The last part of a flexible drive: it joins the turning core to the customer's brush. Up to 1400 rpm both ways, 10.2 N·m, 28 in a jam, with 8 bar of water behind the seal.

Distances run forward from the end of the casing:
- The 12 mm stranded core arrives from behind; fixed parts end at 9.
- Water chamber, 20 mm bore, up to 41.
- Seal 16 × 24 × 7 at 41 to 48, pushed on from the front.
- Bearings 12 × 28 × 8 at 55 to 63 and 75 to 83, with a spacer between.
- A pressed-on cap of 11.98 bore from 83 to 90. The brush seats on its face.
- Brush hub: 10 mm square bore, 16 to 20 long, held by an M10 lock nut 11.4 high.

The brush weighs 0.5 kg. Greasy water all round. 300 a year.

Core and seal ask for opposite things: a soft sleeve to crimp and a hard track. I turn 420 stainless and harden only the track, by induction, then grind it.

The sleeve is 17 across with a 12 mm socket 24 deep. It leaves 1.5 all round for water. The 15.97 track follows. A 15° cone leads down from it to a 14 mm shoulder at 55, so the seal's lip climbs on from the front unhurt. The shoulder passes the water's 0.8 × 201 = 161 N to the bearings, which sit with the cap on a 12.01 journal.

The 10 mm square is milled on an 11.95 round and ends at 105. That is 15 past the cap, less than the shortest hub, so the nut clamps the hub. The flats are 6.5 wide, and a jam presses their edges with 28,000 / (4 × 14.6 × 3.27² / 3) = 135 MPa, leaving out the end's chamfer.

The M10 end runs to 125, enough for a 20 mm hub and the nut.

The part in FreeCAD (millimetres):

```python
"""Brush spindle."""

import math

import FreeCAD as App
import Part
from FreeCAD import Vector

SQUARE = 10
CORE_D = 12
SLEEVE_D = 17
SLEEVE_L = 27
SLEEVE_DEPTH = 24
STEM_HEAD_L = 7
CROWN_H = 2
STEM_END = STEM_HEAD_L + CROWN_H
BRUSH_BACK = STEM_END + 2
BRUSH_TRACK = 15.97
BRUSH_ABUTMENT, TRACK_LEAD_IN = 14, 15  # a cone of 15 degrees leads the lip from the bearing's shoulder up to its track (DIN 3760)
BRUSH_JOURNAL = 12.01
BRUSH_SHOULDER = 55
TRACK_END = BRUSH_SHOULDER - (BRUSH_TRACK - BRUSH_ABUTMENT) / 2 / math.tan(math.radians(TRACK_LEAD_IN))
CAP_END = 90
ARBOR_D, ARBOR_L, ARBOR_ROOT_R = 11.95, 15, 1  # plain, with the 10 mm square for a hub 16 to 20 long: 135 MPa at its edges in a jam of 28 N m
ARBOR_END = CAP_END + ARBOR_L
BRUSH_THREAD, BRUSH_END, BRUSH_RELIEF_D, BRUSH_RELIEF_W = 10, 125, 7.7, 3  # M10, for the lock nut alone, which is done up to 10 N m


def chamfered(profile):
    """The points of a turned profile; a corner (diameter, z, c) is broken by c."""
    points = []
    for k, (d, z, *c) in enumerate(profile):
        here = Vector(d / 2, 0, z)
        for other in (profile[k - 1], profile[(k + 1) % len(profile)]) if c else ():
            along = Vector(other[0] / 2, 0, other[1]) - here
            along.normalize()
            points.append(here + along * c[0])
        if not c:
            points.append(here)
    return points


def half_section(outside, inside):
    """The face of a turned piece from its outer and inner profiles, both listed with z rising."""
    points = chamfered([*outside, *inside[::-1]])
    return Part.Face(Part.makePolygon(points + points[:1]))


def core_sleeve(back):
    return [(SLEEVE_D, back, 0.5), (SLEEVE_D, back + SLEEVE_L - 0.5)]


def core_socket(back, end):
    return [(CORE_D, back), (CORE_D, back + SLEEVE_DEPTH), (0, back + SLEEVE_DEPTH), (0, end)]


BRUSH_RELIEF = [(BRUSH_RELIEF_D, ARBOR_END), (BRUSH_RELIEF_D, ARBOR_END + BRUSH_RELIEF_W)]
BRUSH_OUTSIDE = core_sleeve(BRUSH_BACK) + [
    (BRUSH_TRACK, BRUSH_BACK + SLEEVE_L), (BRUSH_TRACK, TRACK_END),
    (BRUSH_ABUTMENT, BRUSH_SHOULDER), (BRUSH_JOURNAL, BRUSH_SHOULDER), (BRUSH_JOURNAL, CAP_END),
    (ARBOR_D, CAP_END + 1), (ARBOR_D, ARBOR_END, 0.4),
    *BRUSH_RELIEF,
    (BRUSH_THREAD, ARBOR_END + BRUSH_RELIEF_W), (BRUSH_THREAD, BRUSH_END, 1.1),
]


def four_flanks(flat, root, end, root_r):
    """What is milled off each side of a square, with a rounded root."""
    flank = Part.makeBox(SQUARE - flat, 2 * SQUARE, end - root, Vector(flat, -SQUARE, root))
    corner = Vector(flat, 0, root)
    flank = flank.makeFillet(root_r, [e for e in flank.Edges if e.CenterOfMass.distanceToPoint(corner) < 0.01])
    return [flank.rotated(Vector(0, 0, 0), Vector(0, 0, 1), turn) for turn in range(0, 360, 90)]


def make_brush_spindle():
    """Crimped on the core; its seal track is hardened. A brush's hub slides on the square, which drives it either way, and the lock nut clamps it on the grit cap."""
    flat, root = SQUARE / 2, CAP_END - ARBOR_ROOT_R
    section = half_section(BRUSH_OUTSIDE, core_socket(BRUSH_BACK, BRUSH_END))
    spindle = section.revolve(Vector(0, 0, 0), Vector(0, 0, 1), 360)
    # the cutter runs out into the thread relief
    for flank in four_flanks(flat, root, ARBOR_END + 1, ARBOR_ROOT_R):
        spindle = spindle.cut(flank)
    return spindle.removeSplitter()


result = make_brush_spindle()
Part.show(result)
```
